Under each motor of a drone a round pod, 58 mm across, houses the speed controller, whose 2 mm cooling plate lies flush with the pod's open lower face. This part closes the pod from below and clamps that plate: four M3 screws on a 47 mm circle, at 45° to the arm, pass through the plate into the pod. On the pod's axis it carries either a 14 g rod antenna or a lamp, both with an M6 stud 8 mm long and a nut 10 mm across flats and 2.5 mm thick; their lead comes through the plate 19 mm off the axis. Air must reach the plate and rain must drain out; 480 are needed a year.

The cap is a light shell that must clamp, ventilate and hold a stud. Printed in PA12 it comes out in one piece, slots and counterbores included, without a mould.

It is a shallow bowl 15 mm deep with walls of 1.6 to 1.8 mm, tapering from 57 mm at the rim to 38 mm at the bottom. Four columns run up to the controller's plate, so the screws clamp the plate through solid material and the thin wall isn't bent. Each screw head sits in a counterbore with 3.5 mm of nylon under it. The bore is 10 mm deep on its inner side but only 1.5 mm on its outer side, where the sloping wall leaves the edge of the 3 mm high head bare.

Round the 6.5 mm centre hole the floor is thickened to 4 mm. The 8 mm stud then passes the 2.5 mm nut by 1.5 mm, and 7 mm stays free above it for the lead.

Twelve slots, 3 mm wide, cut the lower corner in four groups between the columns. They let air in to the plate, and water leaves at the lowest point.

The part in FreeCAD (millimetres):

```python
"""Pod cap. z = 0 is the arm tube's axis, 13.5 above the pod's lower face; the arm lies along x."""

import math
import FreeCAD as App
import Part
from FreeCAD import Vector

POD_LOW = -13.5
POD_BOLT_R = 23.5
CAP_LOW = -28.5
CAP_FLOOR = 4
CAP_SEAT = -17
Z = Vector(0, 0, 1)
M3_CLEAR = 3.4


def ring_of(r, count, first=0):
    return [(r * math.cos(math.radians(first + 360 * k / count)), r * math.sin(math.radians(first + 360 * k / count))) for k in range(count)]


def sketch(corners):
    """A face in XZ through corners (x, z) or (x, z, radius)."""
    points, edges, runs = [Vector(c[0], 0, c[1]) for c in corners], [], []
    for k, (c, p) in enumerate(zip(corners, points)):
        if len(c) < 3 or not c[2]:
            runs.append((p, p))
            continue
        a, b = (points[k - 1] - p).normalize(), (points[(k + 1) % len(points)] - p).normalize()
        half = a.getAngle(b) / 2
        runs.append((p + a * (c[2] / math.tan(half)), p + b * (c[2] / math.tan(half)), p + (a + b).normalize() * (c[2] / math.sin(half) - c[2])))
    for run, after in zip(runs, runs[1:] + runs[:1]):
        if len(run) == 3:
            edges.append(Part.Arc(run[0], run[2], run[1]).toShape())
        if (run[1] - after[0]).Length > 1e-6:
            edges.append(Part.makeLine(run[1], after[0]))
    return Part.Face(Part.Wire(edges))


def rod(d, lo, hi, centres=((0, 0),)):
    """Cylinders from lo to hi along z."""
    return [Part.makeCylinder(d / 2, hi - lo, Vector(x, y, lo)) for x, y in centres]


def turned(profile):
    """Revolves a profile of (r, z) corners about z."""
    return sketch(profile).revolve(Vector(0, 0, 0), Z, 360)


skin = [(0, CAP_LOW), (19, CAP_LOW, 2), (27.3, -17.5, 12), (28.5, POD_LOW), (0, POD_LOW)]
bolts = ring_of(POD_BOLT_R, 4, 45)

cap = turned(skin)
cap = cap.cut(turned([(0, CAP_LOW + 2), (18.2, CAP_LOW + 2), (25.6, -17, 10), (26.7, POD_LOW), (0, POD_LOW)]))
cap = cap.fuse(rod(9.4, CAP_LOW + 0.5, POD_LOW, bolts)).removeSplitter()
cap = cap.cut(turned([(19.2, CAP_LOW - 1), (19.2, CAP_LOW + 0.2), (27.2, -17.8), (28.4, POD_LOW), (32, POD_LOW), (32, CAP_LOW - 1)]))
cap = cap.fuse(rod(18, CAP_LOW + 1, CAP_LOW + CAP_FLOOR)).removeSplitter()
cap = cap.cut(rod(6.4, CAP_LOW, CAP_SEAT, bolts))
cap = cap.cut(rod(M3_CLEAR, CAP_SEAT, POD_LOW, bolts))
cap = cap.cut(rod(6.5, CAP_LOW, POD_LOW))  # M6 stud of the antenna or lamp

slots = []
for turn in range(0, 360, 90):  # cooling slots
    for y in (-6, 0, 6):
        slot = Part.makeBox(30 - 16, 3, -23 - CAP_LOW, Vector(16, y - 1.5, CAP_LOW))
        slot.rotate(Vector(0, 0, 0), Z, turn)
        slots.append(slot)
cap = cap.cut(slots)

result = cap.removeSplitter()
Part.show(result)
```
